This cover closes the top of a slider's carriage, where a steel dust strip 18 mm wide passes over it, and it must come off by hand. From the carriage's middle and the base's underside: four pads of 16 x 6.6 mm at (±11.5, ±13) rise to 50 and carry the customer's plate, so they have to stay free; beside them the carriage offers flat steps at 44.5, from 19.5 to 22 along, and ledges facing down at 42.1, 15.7 to 16.3 out. The strip leaves the carriage 22 along at a height of 45.1 and must be back down at 40.1 by 46.3, pressing up with a few newtons while it slides at 400 mm/s. Screw heads up to 42.1 high, within 16.5 of the middle, pass underneath near the stroke's ends, and the fixed covers' tops are at 40. The covers' own screw heads, 9.5 to 16.5 out, come no nearer than 34 along, and the strip's clamps with their screws, within 9 out, no nearer than 43.8, an overrun included. We make 6,000 a year.

The strip rubs on this part at 400 mm/s, which settles acetal, and 6,000 a year pays for a mould. The strip needs 46.3 mm each way to come down, so the cover is 94 mm long. A cross rib 41.7 mm from the middle at each end presses the strip down where it still stands about 0.4 mm high.

The top ends at 49.5 mm, half a millimetre under the pads, so a plate never sits on plastic. The pads show through windows with 0.3 mm of play all round. Four short ribs stand on the carriage's steps and set the height.

Under each window a hook 5 mm wide and 1 mm thick reaches 0.5 mm under its ledge. The barb slopes at 40°, so a firm pull lets it go without a tool. The ends are arched to 42.4 mm, which clears the highest screw heads by 0.3 mm. Walls are about 1.4 mm, and 1.8 mm in the top's raised middle band.

CAD program (build123d, mm):

```python
"""Carriage cover."""

import math
from build123d import *

TOP_Z = 40
STRIP_W = 18
BRIDGE_Z = 44.5
CATCH_Z = 42.1
TOOL_Z, PAD_Y, PAD_W, PAD_X, PAD_L = 50, 13, 6.6, 11.5, 16
SEAT_L = 2.5  # the cover stands on these steps beyond the pads
PADS_END_X, WING_Y = PAD_X + PAD_L / 2, PAD_Y + PAD_W / 2
NECK_X = PADS_END_X + SEAT_L
HOOD_L, HOOD_END_LEAN, HOOD_WALL, HOOD_R = 94, 2, 1.4, 1.8  # wall
HOOD_FOOT, HOOD_EAVE, HOOD_RIDGE = (22.6, 40.6), (21.6, 48.1), (8, 49.5)
HOOD_STEP, HOOD_STEP_Y = 0.4, 19  # the middle band stands proud of the shoulders
HOOD_ARCH_Y, HOOD_ARCH_Z = 17, 42.4  # passes over the screws of side covers and strip
WINDOW_PLAY = 0.3
SNAP_W, SNAP_T, SNAP_BARB, SNAP_PLAY, SNAP_RAMP = 5, 1, 0.5, 0.1, 40  # the ramp lets go under a hand's pull
BARB_Z = CATCH_Z - (SNAP_BARB + SNAP_PLAY) * math.tan(math.radians(SNAP_RAMP))
SEAT_RIB_X, WIPER_X, RIB_T = NECK_X - 0.8, 41.7, 1.1
DOWN = (Align.CENTER, Align.CENTER, Align.MAX)


def both_sides(half):
    """A whole outline from its half on +y."""
    return [*half, *[(-y, z) for y, z in reversed(half)]]


def hood_body(wall):
    """The carriage cover's outside, or with a wall its inside."""
    (foot_y, foot_z), (eave_y, eave_z), (ridge_y, ridge_z) = HOOD_FOOT, HOOD_EAVE, HOOD_RIDGE
    end = HOOD_L / 2 - wall
    with BuildPart() as body:
        with BuildSketch(Plane.YZ):
            Polygon(*both_sides([(foot_y - wall, foot_z), (eave_y - 0.9 * wall, eave_z - 0.9 * wall), (ridge_y, ridge_z - (wall + HOOD_STEP if wall else 0))]), align=None)
        extrude(amount=end, both=True)
        with BuildSketch(Plane.XZ):
            Polygon(*both_sides([(end, foot_z), (end - HOOD_END_LEAN, ridge_z)]), align=None)
        extrude(amount=foot_y, both=True, mode=Mode.INTERSECT)
        creases = [e for e in body.edges() if e.center().Z > foot_z + 0.1 and (abs(e.center().Y) > ridge_y + 1 or abs(e.center().X) > 1)]
        fillet(creases, 0.5 if wall else HOOD_R)
    return body.part


PADS = [(a * PAD_X, b * PAD_Y) for a in (-1, 1) for b in (-1, 1)]

foot_z, hook_y = HOOD_FOOT[1], WING_Y + WINDOW_PLAY
ribs = [(a * SEAT_RIB_X, b * PAD_Y, BRIDGE_Z, PAD_W - 1) for a in (-1, 1) for b in (-1, 1)]  # they stand on the carriage's steps
ribs += [(a * WIPER_X, 0, foot_z, STRIP_W - 1) for a in (-1, 1)]  # they press the strip down toward the fixed covers
with BuildPart() as inside:
    for x, y, z, width in ribs:
        with BuildSketch(Plane.XY.offset(z)):
            with Locations((x, y)):
                Rectangle(RIB_T, width)
        extrude(amount=HOOD_RIDGE[1] - z, taper=-0.6)
    for x, y in PADS:  # a hook under each window
        side = math.copysign(1, y)
        barb, face = WING_Y - SNAP_BARB, WING_Y + SNAP_PLAY
        hook = [(face, foot_z), (face + SNAP_T, foot_z), (hook_y + SNAP_T, HOOD_RIDGE[1]), (hook_y, HOOD_RIDGE[1]),
                (face, CATCH_Z), (barb, BARB_Z), (barb, BARB_Z - 0.2)]
        with BuildSketch(Plane.YZ.offset(x)):
            Polygon(*[(side * u, v) for u, v in hook][::int(side)], align=None)
        extrude(amount=SNAP_W / 2, both=True)
    with BuildSketch(Plane.YZ):  # all end within the top's wall
        Polygon(*both_sides([(HOOD_EAVE[0], TOP_Z), (HOOD_EAVE[0], HOOD_EAVE[1] - HOOD_WALL / 2), (HOOD_RIDGE[0], HOOD_RIDGE[1] - HOOD_WALL / 2)]), align=None)
    extrude(amount=HOOD_L / 2, both=True, mode=Mode.INTERSECT)
with BuildPart() as cover:
    add(hood_body(0))
    add(hood_body(HOOD_WALL), mode=Mode.SUBTRACT)
    with BuildSketch(Plane.YZ):  # the shoulders step down from the middle band
        (eave_y, eave_z), (ridge_y, ridge_z) = HOOD_EAVE, HOOD_RIDGE
        out_z = eave_z + (ridge_z - eave_z) * (eave_y - HOOD_STEP_Y) / (eave_y - ridge_y)
        Polygon((ridge_y, ridge_z), (ridge_y + HOOD_STEP / 2, ridge_z - HOOD_STEP), (HOOD_STEP_Y, out_z), (HOOD_STEP_Y, TOOL_Z), (ridge_y, TOOL_Z), align=None)
        mirror(about=Plane.YZ)
    extrude(amount=HOOD_L, both=True, mode=Mode.SUBTRACT)
    with BuildSketch(Plane.YZ):
        Polygon(*both_sides([(HOOD_ARCH_Y + 1, foot_z), (HOOD_ARCH_Y, HOOD_ARCH_Z)]), align=None)
    extrude(amount=HOOD_L, both=True, mode=Mode.SUBTRACT)
    with Locations(*[(x, y, TOOL_Z) for x, y in PADS]):
        Box(PAD_L + 2 * WINDOW_PLAY, PAD_W + 2 * WINDOW_PLAY, TOOL_Z - BRIDGE_Z, align=DOWN, mode=Mode.SUBTRACT)
    add(inside.part)

result = cover.part
```
